An airborne cine lens needs a hood against stray light, and a servo beside it to turn the focus ring. One part is to do both. Ten a year.

Datum: the lens's front face on its axis; z forward, x right, y down.
- Barrel: 70 mm across, smooth from z = -33 to 0. It may not be drilled or glued.
- Focus ring: behind z = -33.
- Servo: shaft pointing aft at x = -58, y = 0, which sets the gear mesh. Its ears rest on a surface at z = -19, and its case, 40.4 x 20, reaches 26.7 mm forward from there. Window 40.9 along y by 20.5, centred on y = 10.1; tapping screws on 50 x 10.
- Tooth force up to 40 N.
- The camera tilts about an axis 168 mm behind the datum, below the rotor's paddles: nothing may lie more than 200 mm from that axis.
- Low mass, no reflections, vibration.

A smooth barrel that may not be drilled leaves clamping. The collar is 22 mm long and 3.85 mm thick, slit on the right, and an M3 bolt through two jaws closes it. A second cut behind the hood frees the jaws' side, since the stiff hood would otherwise hold the slit open. A 64 mm lip in front stops the collar against the lens's face, so it always sits at the same depth.

The bore is 70.3 mm, because its front 3.5 mm is a closed ring that cannot spread: at 70.0 mm, the barrel's own size, a bore printed 0.2 mm small would not go on, while this one still has 0.1 mm to spare. The slit is 2.5 mm wide: closing the bore on the barrel takes 0.3 x 3.14 = 0.9 mm, but up to 0.5 x 3.14 = 1.6 mm if it is printed 0.2 mm large, and a 1.5 mm slit would shut before it gripped.

The hood widens from 84 x 82 to 102 x 90 mm with walls that thin from 3.2 mm at the back to 2.1 mm at the front of the sides, and ends in a stiff rim, 19 mm ahead of the lens. Its farthest edge is 193 mm from the tilt axis.

On the left a plate 7 mm thick carries the servo and gives its tapping screws enough thread. Printed with the collar, it sets the gears 58 mm apart, but the jaws draw the bore's left side against the barrel, which brings them 0.15 mm closer, the 20 mm case has 0.25 mm of play each way in its window, and too far inward the gears can bind. So the servo is pressed outward, away from the lens, while its screws are tightened. That leaves the gears 58 - 0.15 + 0.25 = 58.1 mm apart, and still 58.0 mm if the bore is printed 0.2 mm large. PA12 is light, bends at the slit without cracking, and is dyed black.

The part in build123d (millimetres):

```python
"""Matte box. Collar, hood and rim on the lens, with an ear for the lens servo; z runs forward along the lens from the collar's rear end, 22 behind the brief's datum, y down."""

from math import cos, radians, tan
from build123d import *

X, Y, Z, O = Vector(1, 0, 0), Vector(0, 1, 0), Vector(0, 0, 1), Vector(0, 0, 0)
CUT = Mode.SUBTRACT
LEAD_IN = 0.3
CLEAR = {2: 2.4, 2.5: 2.9, 3: 3.4, 4: 4.5, 5: 5.5, 6: 6.6}
PILOT = 2.3  # for 2.9 tapping screws in nylon
CLINCH_HOLE = 4.2
SERVO_L = 40.4
SERVO_W = 20
SERVO_MID = -10.1
SERVO_SCREWS = [(SERVO_MID + x, y) for x in (-25, 25) for y in (-5, 5)]
LENS_D = 70
BORE_D = LENS_D + 0.3  # the collar's closed front cannot spread
LENS_FRONT = 168
RING_TEETH = 95
LENS_GEAR_TEETH = 50
LENS_MODULE = 0.8
MATTE_Y = 146
LENS_EAR = 3
MATTE_JAW = 5.5
LENS_SERVO_X = -(RING_TEETH + LENS_GEAR_TEETH) * LENS_MODULE / 2


def axial(at, along, across=None):
    """A place whose z points along, and whose x points as nearly across as it can."""
    along = Vector(along).normalized()
    across = Vector(across) if across is not None else (X if abs(along.X) < 0.9 else Y)
    return Plane(Vector(at), across - along * across.dot(along), along).location


def point(place, *local):
    return (place * Pos(*local)).position


def heading(place, local=Z):
    return point(place, *local) - place.position


def boss(at, along, d, length, mode=Mode.ADD):
    with Locations(axial(at, along)):
        Cylinder(d / 2, length, align=(Align.CENTER, Align.CENTER, Align.MIN), mode=mode)


def hole(at, along, d, depth):
    boss(at, along, d, depth, CUT)


def cross_hole(at, along, d, length):
    hole(Vector(at) - Vector(along) * length / 2, along, d, length)


def seat(at, along, d, depth):
    """A bore with a lead-in."""
    hole(at, along, d, depth)
    with Locations(axial(at, along)):
        Cone(d / 2 + LEAD_IN, d / 2, LEAD_IN, align=(Align.CENTER, Align.CENTER, Align.MIN), mode=CUT)


def block(xs, ys, zs, mode=Mode.ADD):
    with Locations((sum(xs) / 2, sum(ys) / 2, sum(zs) / 2)):
        Box(*(abs(b - a) for a, b in (xs, ys, zs)), mode=mode)


def blend(before, corner, after, radius):
    """Start, middle and end of the arc that rounds a corner; the corner itself if it is sharp."""
    if not radius:
        return [corner]
    way_in, way_out = (corner - before).normalized(), (after - corner).normalized()
    half = radians(way_in.get_angle(way_out)) / 2
    return [corner - way_in * radius * tan(half), corner + (way_out - way_in).normalized() * radius * (1 / cos(half) - 1), corner + way_out * radius * tan(half)]


def rounded_path(corners, radii, closed):
    blends = [blend(corners[k - 1], corner, corners[(k + 1) % len(corners)], radii[k]) for k, corner in enumerate(corners)]
    edges = []
    for k in range(1 - closed, len(corners)):
        assert (blends[k][0] - blends[k - 1][-1]).dot(corners[k] - corners[k - 1]) > 0, f"no room for the radii at {corners[k]}"
        edges.append(Edge.make_line(blends[k - 1][-1], blends[k][0]))
        if radii[k]:
            edges.append(Edge.make_three_point_arc(*blends[k]))
    return Wire(edges)


def outline(corners, plane=Plane.XY):
    """A sketch through corners (u, v) or (u, v, radius)."""
    with BuildSketch(plane) as sketch:
        with BuildLine():
            add(rounded_path([Vector(c[:2]) for c in corners], [c[2] if len(c) == 3 else 0 for c in corners], closed=True))
        make_face()
    return sketch.sketch


def slab(corners, low, high, plane=Plane.XY, mode=Mode.ADD):
    extrude(outline(corners, plane.offset(low)), high - low, dir=plane.z_dir, mode=mode)


def rectangle(u, v, length, height, corner=0):
    return [(u + a * length / 2, v + b * height / 2, corner) for a, b in ((1, 1), (-1, 1), (-1, -1), (1, -1))]


def servo_bay(place, depth, screw=CLINCH_HOLE):
    """The window and the four screw holes of a standard servo."""
    slab(rectangle(SERVO_MID, 0, SERVO_L + 0.5, SERVO_W + 0.5, 1), 0, depth, Plane(place), CUT)
    for at in SERVO_SCREWS:
        hole(point(place, *at), heading(place), screw, depth)


collar = LENS_FRONT - MATTE_Y
with BuildPart() as box:
    boss(O, Z, LENS_D + 8, collar + 1)
    for grow, mode in ((0, Mode.ADD), (-5, CUT)):
        loft([outline(rectangle(0, 0, w + grow, h + grow, 8 + grow / 2), Plane.XY.offset(collar + z)) for w, h, z in ((84, 82, 0 if mode == Mode.ADD else 2), (102, 90, 14))], mode=mode)
    slab(rectangle(0, 0, 108, 96, 5), collar + 14, collar + 19)
    slab(rectangle(0, 0, 97, 85, 5.5), collar + 14, collar + 19, mode=CUT)
    slab([(-30, -20), (LENS_SERVO_X - 14, -20, 4), (LENS_SERVO_X - 14, 40, 4), (-40, 40), (-20, 28)], LENS_EAR, LENS_EAR + 7)
    servo_bay(axial((LENS_SERVO_X, 0, LENS_EAR), Z, -Y), 7, PILOT)
    block((LENS_D / 2, LENS_D / 2 + 14), (-MATTE_JAW, MATTE_JAW), (4, 15))
    seat(O, Z, BORE_D, collar)
    hole(O, Z, LENS_D - 6, collar + 3)
    block((30, 52), (-1.25, 1.25), (0, 18), CUT)  # clamping slit; closes by up to 1.6
    block((10, 52), (-40, 40), (17, 18.5), CUT)
    cross_hole((LENS_D / 2 + 9, 0, 10), Y, CLEAR[3], 2 * MATTE_JAW)

result = box.part
```
